A toothed belt moves the plate carrier of a laboratory washer, and this wheel turns it round at the far end. The belt is 6 mm wide with 2 mm pitch, and its teeth face the wheel. To keep both strands parallel with the 36-tooth drive pulley, the tooth tips must run on a diameter of 21 mm; the belt's back then lies at 23.7 mm.

The wheel turns on two ball bearings, 5 x 16 x 5 mm, stacked on a fixed upright axle whose 8.5 mm head sits on the upper one. The belt's middle lies 5.5 mm above the lower bearing's underside. The drive pulls with 26 N at most, at about two turns a second, and 400 wheels are needed a year.

The belt only has to be guided here, not driven, so a smooth track does and no teeth need cutting. I turn the wheel from aluminium 6061. Bearing seat and track are cut in one chucking, so the belt runs true to the bearings.

The track is 21 mm across and 7 mm wide, which gives the belt 0.5 mm a side. Its rims are 25 mm across and stand about 0.7 mm above the belt's back, so it can't climb off.

The seat is 15.99 mm across and 10 mm deep, a light press for both 16 mm bearings, with a 0.4 mm lead-in. Above it a 1.5 mm lip narrows to 14 mm. It stops the upper bearing's outer ring and still leaves room round the axle's head. The whole wheel is 11.5 mm high.

The model, in build123d:

```python
"""Idler wheel."""

from build123d import *

BELT_Z = 96.5
BELT_W = 6
IDLER_D, IDLER_H, IDLER_BORE, IDLER_Z = 21, 11.5, 15.99, 91
IDLER_RIM, IDLER_SEAT, IDLER_LIP = 25, 10, 14
IDLER_TRACK = [BELT_Z - IDLER_Z + side * (BELT_W + 1) / 2 for side in (-1, 1)]
LEAD_IN = 0.4
DOWN = (180, 0, 0)
UNDER = (Align.CENTER, Align.CENTER, Align.MAX)
CUT = Mode.SUBTRACT


def hole(d, depth, lead_in=0):
    """A hole down from each current location."""
    Cylinder(d / 2, depth, align=UNDER, mode=CUT)
    if lead_in:
        Cone(d / 2, d / 2 + lead_in, lead_in, align=UNDER, mode=CUT)


def turned(*profile):
    """A solid of revolution about z from (radius, z) corners."""
    with BuildPart() as body:
        with BuildSketch(Plane.XZ):
            Polygon(*profile, align=None)
        revolve(axis=Axis.Z)
    return body.part


r, rim, (low, top) = IDLER_D / 2, IDLER_RIM / 2, IDLER_TRACK
with BuildPart() as wheel:
    add(turned((0, 0), (rim, 0), (rim, low), (r, low), (r, top), (rim, top), (rim, IDLER_H), (0, IDLER_H)))
    with Locations(Location((0, 0, 0), DOWN)):
        hole(IDLER_BORE, IDLER_SEAT, LEAD_IN)
        hole(IDLER_LIP, IDLER_H)

result = wheel.part
```
